Each thruster pod of an underwater vehicle stands off the hull on one of these. x runs aft from the pod's nose; heights count outboard from the hull's skin.
- Hull: 220 mm across, with M5 threads at x 32, 47, 94 and 112. They begin 4.6 mm under the skin and take 7.5 mm of screw.
- Pod: a flat face at 40.5 mm height, from x 27 to beyond 78, with 5 mm dowel holes at x 39.5 and 74. Two long M5 screws come through it into the hull at x 32 and 47.
- A 16.5 mm cable tube passes from hull to pod at x 61 and must stay unloaded.
- The propeller's duct begins at x 176 and needs undisturbed water.
- Worst load: crews lift the tail by the ducts, 170 N at x 222 and 137 mm height.
- Seawater; 60 a year; the same piece for port and starboard.

Lifting by the duct twists the pod on its flat: 170 N × 165 mm = 28 N m. Friction under two screws is a poor guard against that, so two 5 mm dowels, 34.5 mm apart, take it, with the lift itself, at up to 900 N each. Bending at the tip is only some 5 MPa.

The pylon is milled from aluminium 6061-T6 plate, 24 mm thick, which leaves 3 mm of metal either side of the 17.5 mm hole for the cable tube. That hole clears the tube all round, so it bears no load.

The foot is hollowed to the hull's radius and is 155 mm long, to span all four screws. Two of them are the pylon's own, in counterbores seated 13 mm up: an M5 x 25 then enters the thread by 7.4 mm. The tip is only 54 mm long. Both edges slope toward it and are rounded by 10 mm, which keeps the water ahead of the duct clearer.

The model, in CadQuery:

```python
"""Pylon."""

import cadquery as cq

CLEAR = {2: 2.4, 3: 3.4, 4: 4.5, 5: 5.5, 6: 6.6}

HULL_D = 220
HULL_R = HULL_D / 2
POD_Y = 180
POD_FLAT = 29.5
STEM_Z = 61
STEM_WAY = 17.5
POD_SCREWS = (32, 47)
PYLON_SCREWS = (94, 112)
PYLON_SCREW_SEAT = 13
POD_DOWELS, POD_DOWEL = (39.5, 74), (5, 12)  # half in the pylon, half in the nose, they hold 100 N m; the pylon's foot holds 70, and lifting the tail by the ducts asks 28 of the dowels and 26 of the foot
COUNTERBORE = 10
PYLON_T, PYLON_EDGE_R, PYLON_ROOT, PYLON_TIP, PYLON_TOE = 24, 10, (-17, 138), (24, 78), 5
PYLON_SPAN = POD_Y - POD_FLAT - HULL_R
POD_DOWEL_DEPTH = POD_DOWEL[1] / 2 + 2


def pylon_edges():
    """The leading and the trailing edge, each from root to tip."""
    return [((root, PYLON_TOE), (tip, PYLON_SPAN)) for root, tip in zip(PYLON_ROOT, PYLON_TIP)]


def make_pylon():
    """x runs aft from the pod's nose, y outboard from the hull's skin."""
    lead, trail = [
        [(a[0] + (b[0] - a[0]) * k, a[1] + (b[1] - a[1]) * k) for k in (-0.8, 1.1)]
        for a, b in pylon_edges()
    ]
    envelope = cq.Workplane("XY", origin=(PYLON_ROOT[0], -2, 0)).box(
        PYLON_ROOT[1] - PYLON_ROOT[0], PYLON_SPAN + 2, 2 * PYLON_T, centered=(False, False, True)
    )
    hull = cq.Workplane("YZ", origin=(0, -HULL_R, 0)).circle(HULL_R).extrude(HULL_D, both=True)
    outboard = cq.Workplane("ZX", origin=(0, PYLON_SPAN, 0))

    return (
        cq.Workplane("XY")
        .polyline([lead[0], trail[0], trail[1], lead[1]])
        .close()
        .extrude(PYLON_T / 2, both=True)
        .edges("not(|X or |Z)")
        .fillet(PYLON_EDGE_R)
        .intersect(envelope)
        .cut(hull)
        .copyWorkplane(outboard)
        .pushPoints([(0, STEM_Z)])
        .hole(STEM_WAY)
        # The drilled holes that a reamer follows.
        .pushPoints([(0, x) for x in POD_DOWELS])
        .hole(POD_DOWEL[0] - 0.2, POD_DOWEL_DEPTH + 1)
        .pushPoints([(0, x) for x in POD_DOWELS])
        .hole(POD_DOWEL[0], POD_DOWEL_DEPTH)
        .pushPoints([(0, x) for x in POD_SCREWS])
        .hole(CLEAR[5])
        .pushPoints([(0, x) for x in PYLON_SCREWS])
        .cboreHole(CLEAR[5], COUNTERBORE, PYLON_SPAN - PYLON_SCREW_SEAT)
    )


result = make_pylon()
```
